A wearable frame's back module and both shoulder arms hang on this plate, which lies behind a vest. Datum: centreline x = 0, y up, outer face z = 0, in mm.

- M4 screws pass through at (0, 132), (±37, 36), (±7, 12), (±26.6, −41), (±54, −10), (±34, −12), (±35, 20) and (±58, 104).
- M4 screws from the vest end in threads at (±30, 58) and (±11, 151).
- M3 screws from outside end in threads at (±22, 157) and (±26, 177). One M3 screw passes at (0, 174).
- On each side a 5 mm stop pin swings through the plate, 55 from (±58, 104), between 52° and 72° above the outward horizontal.
- Each shoulder arm sits on (±54, −10), (±34, −12) and (±35, 20) and brings 19 N m, bending fore and aft, or about 22 if it is pushed at its very top.
- Low weight; rain.
- 40 a year.

The shoulder moment decides material and thickness. In 4 mm of 6061-T6 I estimate about 240 MPa at 19 N m, against a yield of 276; this needs a test. The rarer 22 N m would bring about 280 MPa and may leave a slight bend. At 3 mm even 19 N m would give 240 × (4/3)² = 427 MPa.

A flat plate with this many holes suits laser cutting, with no tooling for 40 a year. The tapped holes, the nut seats and the 3.4 mm hole are drilled afterwards in a jig. M3 threads go straight into the plate, where 4 mm holds eight turns. The vest's M4 screws get 5.4 mm holes for self-clinching nuts.

Two arc slots, 5.3 wide, guide the stop pins, and their ends limit the swing. A 56 × 64 window in the middle saves about 37 g, and each upper wing has one too. Outline corners have a 3 mm radius. Anodising protects the plate from rain.

The model, in CadQuery:

```python
"""Back plate."""

import math
import cadquery as cq

CLEAR = {3: 3.4, 4: 4.5, 5: 5.3}  # clearance holes
CLINCH_HOLE = 5.4
BACK_T = 4
BACK_PLATE = [(0, -9), (21, -9), (21, -47), (32, -47), (32, -20), (61, -18), (61, -4), (51, 10), (52, 46), (46, 88), (68, 96), (98, 126), (102, 152), (68, 180), (34, 186), (0, 186)]
BACK_WINDOW, BACK_WINDOW_Y = (56, 64, 14), 93
BACK_WING_WINDOW = [(46, 122), (72, 116), (88, 130), (68, 146), (64, 171), (42, 176)]
HOUSING_SCREWS = [(-37, 36), (37, 36), (0, 132)]
LATCH_SCREWS = [(-7, 12), (7, 12)]
BRIDGE_THREAD = 3
BRIDGE_SCREWS = [(x * s, y) for x, y in ((22, 157), (26, 177)) for s in (-1, 1)]
INSET_SCREW = (0, 174)
YOKE_SCREWS, ARM_SCREW, ARM_HIDDEN_SCREWS = [(-26.6, -41), (26.6, -41)], (54, -10), [(34, -12), (35, 20)]
CLAMPS = ((30, 58), (11, 151))  # x and y of the two vest clamps' screws
PLATE_PIVOT = (58, 104)
PLATE_SWING, PLATE_STOP_R, PLATE_STOP_AT = (-18, 2), 55, 70  # a shoulder screw runs in the back plate, with its head behind it


def both(half):
    """A whole outline from its right half."""
    return [*half, *[(-x, y) for x, y in reversed(half) if x]]


def pair(x, y):
    return [(-x, y), (x, y)]


BACK_HOLES = [*HOUSING_SCREWS, *LATCH_SCREWS, *YOKE_SCREWS, *pair(*ARM_SCREW), *[spot for screw in ARM_HIDDEN_SCREWS for spot in pair(*screw)], *pair(*PLATE_PIVOT)]
CLAMP_HOLES = [spot for clamp in CLAMPS for spot in pair(*clamp)]

plate = (
    cq.Workplane("XY")
    .polyline(both(BACK_PLATE)).close()
    .polyline(BACK_WING_WINDOW).close()
    .polyline([(-x, y) for x, y in BACK_WING_WINDOW]).close()
    .extrude(-BACK_T)
    .edges("|Z").filter(lambda e: abs(e.Center().x) > 1).fillet(3)
)

for spots, d in ((BACK_HOLES, CLEAR[4]), (CLAMP_HOLES, CLINCH_HOLE), (BRIDGE_SCREWS, BRIDGE_THREAD), ([INSET_SCREW], CLEAR[3])):
    plate = plate.cut(cq.Workplane("XY").pushPoints(spots).circle(d / 2).extrude(-BACK_T))

width, height, corner = BACK_WINDOW
window = (
    cq.Workplane("XY")
    .center(0, BACK_WINDOW_Y)
    .rect(width, height)
    .extrude(-BACK_T)
    .edges("|Z").fillet(corner)
)

# the stop pins' arc slots
ends = [math.radians(PLATE_STOP_AT + a) for a in (PLATE_SWING[0], sum(PLATE_SWING) / 2, PLATE_SWING[1])]
inner, outer = [
    [(PLATE_PIVOT[0] + r * math.cos(a), PLATE_PIVOT[1] + r * math.sin(a)) for a in ends]
    for r in (PLATE_STOP_R - CLEAR[5] / 2, PLATE_STOP_R + CLEAR[5] / 2)
]
slot = (
    cq.Workplane("XY")
    .moveTo(*inner[0])
    .threePointArc(inner[1], inner[2])
    .tangentArcPoint(outer[2], relative=False)
    .threePointArc(outer[1], outer[0])
    .tangentArcPoint(inner[0], relative=False)
    .close()
    .extrude(-BACK_T)
)

result = plate.cut(window).cut(slot).cut(slot.mirror("YZ"))
```
